Screws that clamp a soft finger would crush its root. A hard insert is to take their force.

- It fills an opening in the root: 20 long, 7.0 high, 25.3 wide at the lower edge and 27.8 at the upper. These are the sizes at the larger end; every side closes in by 0.6° toward the other. The rubbery wall round it is about 2 thick and can stretch.
- Flat plates bear on both ends, 20 apart.
- M3 screws run lengthwise through it, in four places at 6 mm pitch along the middle of its width. Only two are used at a time, sometimes neighbours.
- The finger's load twists it with 0.66 N m, which the two screws must take.
- It must not fall out when students move the finger.
- Yearly need: 2,000, at low cost.

The twist decides the material. With neighbouring screws only 6 mm apart, 0.66 N m puts 110 N on each. The holes need draft, so a straight screw bears only near the narrow end. Over 3 × 3 mm of hole wall this is 12 MPa. Acetal yields at about 65 MPa, so a hard plastic will do and metal isn't needed. I choose acetal, injection moulded.

The block is 20 mm long, so the plates clamp on it and not on the soft root. It is 0.2 mm larger than the opening on every side, which stretches the loop and keeps the core in place. The long edges are rounded by about 1 mm.

It has the same 0.6° taper as the opening, which is also its draft in the mould. The mould parts at the large end. Four pins form the holes, 3.4 mm at the narrow end and 3.8 mm at the wide one, so an M3 screw always passes. Between holes at least 2.1 mm of plastic is left.

The part in OpenSCAD (millimetres):

```openscad
// Root core. Carries the clamping force of the finger screws, which the soft root could not.

$fn = 96;

ROOT_H = 11;
ROOT_HALF = 14.5;
FLANK_ANGLE = 10;
ROOT_W = 20;
BAND_T = 2.2;
LOOP_T = 2;
DRAFT = 0.6;
HOLE_PITCH = 6;
HOLE_COUNT = 4;  // shifted by one or two holes either way, the finger has five settings
CORE_GRIP = 0.2;  // the root's loop is stretched over its white core
CORE_R = 1;
CORE_HOLE_D = 3.4;
SLOPE = tan(FLANK_ANGLE);
INSET = ROOT_W * tan(DRAFT);  // what the draft takes off a side over the full width
eps = 0.01;

// From the finger's middle line to the outside of a band.
function half_depth(y) = ROOT_HALF + (y + ROOT_H / 2) * SLOPE;

// The root core without its holes: it tapers toward +z and seats in the root's loop.
module core_blank(grow = 0) {
    top = ROOT_H / 2 - LOOP_T + grow;
    // one cone per rounded corner, on the axis of its rounding
    hull()
        for (s = [-1, 1], y = [CORE_R - top, top - CORE_R])
            translate([s * (half_depth(y) - BAND_T + grow - CORE_R / cos(FLANK_ANGLE)), y, 0])
                cylinder(h = ROOT_W, r1 = CORE_R, r2 = CORE_R - INSET, center = true);
}

// The room for the finger screws, with draft.
module core_holes() {
    for (i = [0 : HOLE_COUNT - 1])
        translate([(i - (HOLE_COUNT - 1) / 2) * HOLE_PITCH, 0, 0])
            cylinder(h = ROOT_W + 2 * eps, r1 = CORE_HOLE_D / 2 + INSET, r2 = CORE_HOLE_D / 2, center = true);
}

difference() {
    core_blank(CORE_GRIP);
    core_holes();
}
```
